Two of these walls hang a drone's battery body from its frame. One design serves both sides, turned about the vertical.

Datum: x from the body's centre plane, y from mid-length, z from the floor's top.

- Outer face at x = 130; roof underside at z = 325.8.
- Frame screws M5 from above: x = 121, y = ±100 and ±140.
- 4 mm rivets: roof at x = 120, y = 0 and ±178; floor at x = 120, y = ±28, ±85 and ±170; shelves at z = 78 and 175, y = ±50 and ±150.
- Buffer studs M4 from below: x = 120, y = ±125.
- End covers lie at y = ±198.8: M4 screws at x = 114, z = 28 and 258; rivet at x = 120, z = 300.
- Door latch at x = 114, z = 279: its 11 x 2 mm cross pin enters upright and turns level.
- Pull: 710 N at full thrust.
- Outdoors; 60 a year.

All neighbours but the shelves meet this wall at an edge, so I make it a shallow tray: 5052 sheet of 1.2 mm, cut by laser and bent inwards on all four sides. No separate angles are needed.

The top and bottom flanges are 18 mm deep. The four frame screws share 710 N, about 178 N each. They sit only 9 mm from the outer face, which keeps the flange's bending short.

The end flanges are 24 mm deep and so reach in to x = 106. The latch's cross pin, turned level, spans x = 108.5 to 119.5. It enters through an upright slot of 12.5 x 5.6 mm, and then bears on 2.7 mm of metal on each side of it.

Sheet of 1.2 mm holds no useful thread, so the screw holes are sized for clinch nuts: 6.4 mm for M5 and 5.4 for M4. The corners are notched by 6 mm, so that the flanges bend without meeting. Both ends carry the same holes, which lets one piece serve left and right.

The model, in build123d:

```python
"""Side wall."""

import math
from functools import cache
from build123d import *

ARM_Z = 825  # level of all arm tubes
HUB_BOTTOM = -37
HUB_PLATE_T = 4
HANGER_X, HANGER_YS = 121, (100, 140)  # bolts that hang the body from the hub plate
BODY_X, BODY_Y, BODY_Z0 = 130, 200, 454
ROOF_Z = ARM_Z + HUB_BOTTOM - HUB_PLATE_T
SHEET = 1.2
BEND_R = 1.5
FLOOR_T = 3
FLOOR_Z = BODY_Z0 + FLOOR_T
FLANGE, JAMB, WALL_NOTCH = 18, 24, 6  # rivets and the hub plate are bedded in sealant, which also fills the corner notches
RIVET_HOLE, RIVET_X = 4.1, 120
CLINCH = {4: (5.4, 7.9, 2), 5: (6.4, 8.7, 2), 6: (8.7, 11, 4)}  # shank, body, height
ROOF_RIVET_YS, FLOOR_RIVET_YS, BACK_SCREW_ZS = (-178, 0, 178), (-170, -85, -28, 28, 85, 170), (485, 715)
APRON_RIVET_Z = 757
SHELF_ZS = (545, 642)
SHELF_RIVET_DROP = 10
SHELF_RIVET_YS = (-150, -50, 50, 150)
DOOR_SCREW_X = 114
LATCH_Z = 736
LATCH_SLOT = (12.5, 5.6)
BUMPER_AT = (120, 125)
DOWN = (Align.CENTER, Align.CENTER, Align.MAX)
MIDDLE = ((0, 0),)


def corners(x, y):
    return [(i * x, j * y) for i in (1, -1) for j in (1, -1)]


def pair(x, y=0):
    return [(x, y), (-x, y)]


def polar(r, angle):
    return r * math.cos(math.radians(angle)), r * math.sin(math.radians(angle))


def level(z):
    return Plane.XY.offset(z)


def facing(angle, distance):
    """An upright face that looks along angle: its x runs level, its y up."""
    return Plane((*polar(distance, angle), 0), x_dir=(*polar(1, angle + 90), 0), z_dir=(*polar(1, angle), 0))


def holes(d, depth, on, spots=MIDDLE):
    """Holes that go into the face on."""
    with Locations(on), Locations(*spots):
        Cylinder(d / 2, depth, align=DOWN, mode=Mode.SUBTRACT)


def bent(points, t, r, on):
    """The section of a bent sheet: one face runs through points, the metal lies to their left, r is the inside radius."""
    points = [Vector(p) for p in points]
    ways = [(b - a).normalized() for a, b in zip(points, points[1:])]
    lefts = [Vector(-w.Y, w.X) for w in ways]
    other = [p + (a + b) * (t / (1 + a.dot(b))) for p, a, b in zip(points, lefts[:1] + lefts, lefts + lefts[-1:])]
    with BuildSketch(on) as sketch:
        with BuildLine():
            Polyline(*points, *other[::-1], close=True)
        make_face()
        for k in range(1, len(points) - 1):
            inner, outer = (other[k], points[k]) if ways[k - 1].cross(ways[k]).Z > 0 else (points[k], other[k])
            fillet(sketch.vertices().sort_by_distance(inner)[0], r)
            fillet(sketch.vertices().sort_by_distance(outer)[0], r + t)
    return sketch.sketch


HANGERS = [p for y in HANGER_YS for p in corners(HANGER_X, y)]
WALL_Y, WALL_TOP = BODY_Y - SHEET, ROOF_Z - SHEET
ROOF_RIVETS = [p for y in ROOF_RIVET_YS for p in pair(RIVET_X, y)]
FLOOR_RIVETS = [p for y in FLOOR_RIVET_YS for p in pair(RIVET_X, y)]


def slots(size, on, spots, rotation=0):
    with BuildSketch(on) as sketch:
        with Locations(*spots):
            SlotOverall(*size, rotation=rotation)
    return sketch.sketch


@cache
def make_side_wall():
    """The right one; the left one is the same, turned about z. Here z runs from the ground, so the floor's top, the brief's z = 0, lies at FLOOR_Z = 457."""
    x = BODY_X
    y, z0, z1, ends = WALL_Y - WALL_NOTCH, FLOOR_Z + WALL_NOTCH, WALL_TOP - WALL_NOTCH, (FLOOR_Z + WALL_TOP) / 2
    with BuildPart() as part:
        extrude(bent([(x - FLANGE, FLOOR_Z), (x, FLOOR_Z), (x, WALL_TOP), (x - FLANGE, WALL_TOP)], SHEET, BEND_R, Plane.XZ), y, both=True)
        extrude(bent([(x - JAMB, -WALL_Y), (x, -WALL_Y), (x, WALL_Y), (x - JAMB, WALL_Y)], SHEET, BEND_R, level(ends)), (z1 - z0) / 2, both=True)
        holes(RIVET_HOLE, SHEET, level(WALL_TOP), [p for p in ROOF_RIVETS if p[0] > 0])
        holes(CLINCH[5][0], SHEET, level(WALL_TOP), [p for p in HANGERS if p[0] > 0])
        holes(RIVET_HOLE, SHEET, level(FLOOR_Z + SHEET), [p for p in FLOOR_RIVETS if p[0] > 0])
        holes(CLINCH[4][0], SHEET, level(FLOOR_Z + SHEET), corners(*BUMPER_AT)[:2])
        holes(RIVET_HOLE, SHEET, facing(0, x), [(y, z - SHELF_RIVET_DROP) for z in SHELF_ZS for y in SHELF_RIVET_YS])
        for angle, s in ((-90, 1), (90, -1)):
            holes(RIVET_HOLE, SHEET, facing(angle, WALL_Y), [(s * RIVET_X, APRON_RIVET_Z)])
            holes(CLINCH[4][0], SHEET, facing(angle, WALL_Y), [(s * DOOR_SCREW_X, z) for z in BACK_SCREW_ZS])
            extrude(slots(LATCH_SLOT, facing(angle, WALL_Y), [(s * DOOR_SCREW_X, LATCH_Z)], 90), -SHEET, mode=Mode.SUBTRACT)
    return part.part


result = make_side_wall()
```
